- Takes the torque of a welding robot's shoulder motor to the first gear of its reducer.
- Distances are from the motor's flange, along its shaft.
- Motor shaft: 16 mm diameter, ends at 28, with a 5 mm key and an M5 thread in its end.
- Mating wheel: module 1, 26 teeth, from 44 to 56, its axis 22 mm from the motor's. The reducer's rotating face is at 58.
- A rubber lip seal for a 28 mm shaft sits between 5 and 12 and keeps the gear grease out of the motor.
- From 33 onwards a steel stop swings round the wheel's axis; its inner edge is 34 mm from that axis.
- Up to 10 N m and 4,500 rpm, in grease, reversing all day.
- 200 a year.

A centre distance of 22 mm with a 26-tooth module 1 wheel leaves 18 teeth. At 10 N m the tooth force is 10/0.009 = 1.1 kN, about 300 MPa at the root over the 12 mm that mesh. That calls for quenched and tempered 42CrMo4 with induction-hardened teeth.

The rear is a 28 mm sleeve over the motor shaft, and its outside is the seal's track. At 4,500 rpm the lip rubs at 6.6 m/s, so the track is hardened and plunge-ground. The pinion goes through the fitted seal teeth first, and a sharp 28 mm edge at the sleeve's front would cut the lip. So the sleeve tapers from 28 to 25 mm between 28 and 31.5, at 23° to the shaft, polished and without burrs. At 25 mm its front edge passes inside the relaxed lip, and the taper then spreads it. The sleeve ends at 32 because it would foul the swinging stop beyond 33. A 15 mm neck carries on to the teeth and clears the stop by 4.5 mm.

The M5 screw passes through the neck, with its head sunk in the toothed end. A 1 mm copper ring under the head keeps grease from creeping along the screw to the motor. The keyway is broached and runs out into a groove at the bottom of the bore. The teeth end at 56.5, 1.5 mm short of the reducer.

The model, in build123d:

```python
"""Shoulder pinion."""

import math
from collections import namedtuple
from build123d import *

LEAD = 0.5  # lead-in chamfers
J2_CASE_T = 70
Servo = namedtuple("Servo", "frame length pilot pcd screw shaft reach key cap mouth sockets sealed")
J2_MOTOR = Servo(120, 165, 80, 130, 8, 16, 28, 5, 96, (0, 0, 1), 122, True)
Cycloid = namedtuple("Cycloid", "od flange pcd screw body carrier out out_pcd out_screw pilot gear")
LARGE = Cycloid(159, 20, 145, 6, 130, 116, 20, 72, 10, 40, 28)  # the shoulder's reducer
CARRIER_PROUD = 12
J2_TEETH = (18, 26)
CUT = Mode.SUBTRACT


def polar(r, angle, centre=(0, 0)):
    return centre[0] + r * math.cos(math.radians(angle)), centre[1] + r * math.sin(math.radians(angle))


def spun(profile):
    """A solid of revolution about z through the points (r, z)."""
    return Solid.revolve(Face(Wire.make_polygon([(r, 0, z) for r, z in profile])), 360, Axis.Z)


def turned(profile, mode=Mode.ADD, at=Location()):
    add(at * spun(profile), mode=mode)


def rod(d, z0, z1, mode=Mode.ADD, at=Location()):
    add(at * Pos(0, 0, min(z0, z1)) * Solid.make_cylinder(d / 2, abs(z1 - z0)), mode=mode)


def block(x0, x1, y0, y1, z0, z1, mode=Mode.ADD, at=Location()):
    add(at * Pos(x0, y0, z0) * Solid.make_box(x1 - x0, y1 - y0, z1 - z0), mode=mode)


def prism(face, z0, z1, mode=Mode.ADD, at=Location()):
    add(at * Solid.extrude(Pos(0, 0, z0) * face, (0, 0, z1 - z0)), mode=mode)


def stepped(*steps, lead=LEAD):
    """The outline (r, z) of a turned piece from its steps (diameter, from, to), with a chamfer at each end."""
    points = [(d / 2, z) for d, z0, z1 in steps for z in (z0, z1)]
    (r0, z0), (r1, z1) = points[0], points[-1]
    return [(r0 - lead, z0), (r0, z0 + abs(lead)), *points[1:-1], (r1, z1 - abs(lead)), (r1 - lead, z1)]


def bored(*steps):
    return stepped(*steps, lead=-0.3)


def flank(module, teeth, backlash):
    """Half a 20 degree involute tooth from root to tip, as (radius, degrees from its middle)."""
    r = module * teeth / 2
    base, root, tip = r * math.cos(math.radians(20)), r - 1.25 * module, r + module
    involute = lambda radius: math.tan(math.acos(base / radius)) - math.acos(base / radius)
    half = lambda radius: math.degrees((math.pi * module / 2 - backlash) / (2 * r) + involute(r) - involute(max(radius, base)))
    low = max(base, root)
    return [(radius, half(radius)) for radius in [root] * (root < base) + [low, (low + tip) / 2, tip]]


def gear_face(module, teeth, backlash):
    side, edges = flank(module, teeth, backlash), []
    for k in range(teeth):
        up, down = [[polar(r, 360 * k / teeth + way * a) for r, a in side] for way in (-1, 1)]
        edges += [Edge.make_three_point_arc(*up[-3:]), Edge.make_line(up[-1], down[-1]), Edge.make_three_point_arc(*down[-3:])]
        edges += [Edge.make_line(*p[:2]) for p in (up, down) if len(side) > 3]
        edges.append(Edge.make_line(down[0], polar(side[0][0], 360 * (k + 1) / teeth - side[0][1])))
    return Face(Wire(edges))


J2_BACKLASH, J2_PINION_END, J2_FACE = 0.05, J2_CASE_T - CARRIER_PROUD - 1.5, 13  # from the motor's flange
J2_PINION = stepped((LARGE.gear, 4, 28), (LARGE.gear - 3, 31.5, 32), (15, 32, J2_PINION_END - J2_FACE), (J2_TEETH[0] + 2, J2_PINION_END - J2_FACE, J2_PINION_END))  # a polished taper leads the sleeve into the seal
J2_PINION_SEAT = J2_PINION_END - 6.5
J2_PINION_BORE = bored((J2_MOTOR.shaft, 4, J2_MOTOR.reach), (5.5, J2_MOTOR.reach, J2_PINION_SEAT), (9.5, J2_PINION_SEAT, J2_PINION_END))
J2_PINION_KEY, J2_KEY_RELIEF = J2_MOTOR.shaft / 2 + 2.3, (22, 3)  # DIN 6885, and the groove that the keyway runs out into

with BuildPart() as pinion:
    rod(40, 0, J2_PINION_END - J2_FACE)
    prism(gear_face(1, J2_TEETH[0], J2_BACKLASH), J2_PINION_END - J2_FACE, J2_PINION_END)
    turned([*J2_PINION, *J2_PINION_BORE[::-1]], Mode.INTERSECT)
    rod(J2_KEY_RELIEF[0], J2_MOTOR.reach - J2_KEY_RELIEF[1], J2_MOTOR.reach, CUT)
    block(0, J2_PINION_KEY, -J2_MOTOR.key / 2, J2_MOTOR.key / 2, 0, J2_MOTOR.reach - 1, CUT)

result = pinion.part
```
